This part closes the battery bay in the underside of a floor robot and carries the pack.

Datum: the middle of the pack, x rearward, y to the right, seen in plan.

- Pack: 195 g, 39 x 71 mm (x by y), resting on the part through a thin soft pad. Setting the robot down hard is taken as 10 g, about 20 N.
- Pack opening to close: 40.6 x 72.6 mm.
- Joined to it, a bay for the battery's plug, reaching forward to x = -31.9 between y = -19.4 and +4.9.
- Screw bosses with 2.3 mm pilots at (-26.5, 22.5), (4.5, -46) and (18.5, 42.5).
- The seat lies 2 mm above the robot's underside. Nothing may stand proud, because sills pass below. The floor is 11 mm away.
- Opened with a screwdriver for service only.
- 100,000 a year.

The cover must fill a 2 mm recess flush and hang a battery between three screws. A flat ABS moulding 2 mm thick does it, in a plain two-part mould.

Its outline follows the openings: 43 x 75 mm over the pack and a lobe over the plug's bay, so it overlaps the edges by a little over 1 mm. Three ears 8 mm wide reach the bosses. The holes are 3.2 mm, countersunk to 5.5 mm, so the heads lie flush.

The longest span between screws is 89.6 mm. With 20 N spread over it, the bending moment is 20 x 89.6 / 8 = 224 N mm. A section 43 mm wide and 2 mm thick sees 7.8 MPa. The ear at (4.5, -46) sees more: its screw takes 8.3 N, 8.5 mm out from the plate's edge, which makes 71 N mm on a section 8 mm wide, or 13 MPa. That too is low for ABS. Stiffness is the weaker side: the plate sags about 0.3 mm under the pack's weight and about 3 mm for an instant in the hard case. The pad follows the first, and the 11 mm under the robot allows the second.

The part in CadQuery (millimetres):

```python
"""Battery cover, drawn where it sits in the robot: x and y from the robot's middle, with the middle of the pack at BATTERY_AT, and z up from the ground."""

import math
import cadquery as cq

WALL = 2
DRAFT = 1
SCREW_HOLE = 3.2
SUNK_HEAD = 5.5
FLOOR_Z = 11
FLOOR = FLOOR_Z + WALL
BATTERY = (39, 71, 38)
BATTERY_AT = (-56.5, -36.5)
COUPLER_BAY = (-87.5, -55, -32.5)
BATTERY_SCREWS = [(-83, -14), (-52, -82.5), (-38, 6)]  # the cover carries the pack between them


def polar(r, degrees, x=0, y=0):
    return x + r * math.cos(math.radians(degrees)), y + r * math.sin(math.radians(degrees))


def rounded_pad(x0, x1, y0, y1, r):
    """A rounded plate, full size at FLOOR and narrowing by the draft down to FLOOR_Z."""
    plan = cq.Sketch().rect(x1 - x0, y1 - y0).vertices().fillet(r)
    return (
        cq.Workplane("XY", origin=((x0 + x1) / 2, (y0 + y1) / 2, FLOOR))
        .placeSketch(plan)
        .extrude(-WALL, taper=DRAFT)
    )


def battery_pad(by):
    x, y = BATTERY_AT
    w, h = BATTERY[0] / 2 + by, BATTERY[1] / 2 + by
    return rounded_pad(x - w, x + w, y - h, y + h, 0.5 + by)


def coupler_pad(by):
    """The bay for the battery's plug and the slack of its lead."""
    front, left, right = COUPLER_BAY
    return rounded_pad(front - by, BATTERY_AT[0], left - by, right + by, 0.5 + by)


cover = battery_pad(WALL).union(coupler_pad(WALL))

for (x, y), inward in zip(BATTERY_SCREWS, (0, 90, -90)):
    ear = (
        cq.Workplane("XY", origin=(*polar(9 / 2, inward, x, y), FLOOR))
        .slot2D(9 + 8, 8, inward)
        .extrude(-WALL, taper=DRAFT)
    )
    cover = cover.union(ear)

# seen from below, y runs the other way
underside = cq.Plane(origin=(0, 0, FLOOR_Z), xDir=(1, 0, 0), normal=(0, 0, -1))
cover = (
    cover.copyWorkplane(cq.Workplane(underside))
    .pushPoints([(x, -y) for x, y in BATTERY_SCREWS])
    .cskHole(SCREW_HOLE, SUNK_HEAD, 90)
)

result = cover
```
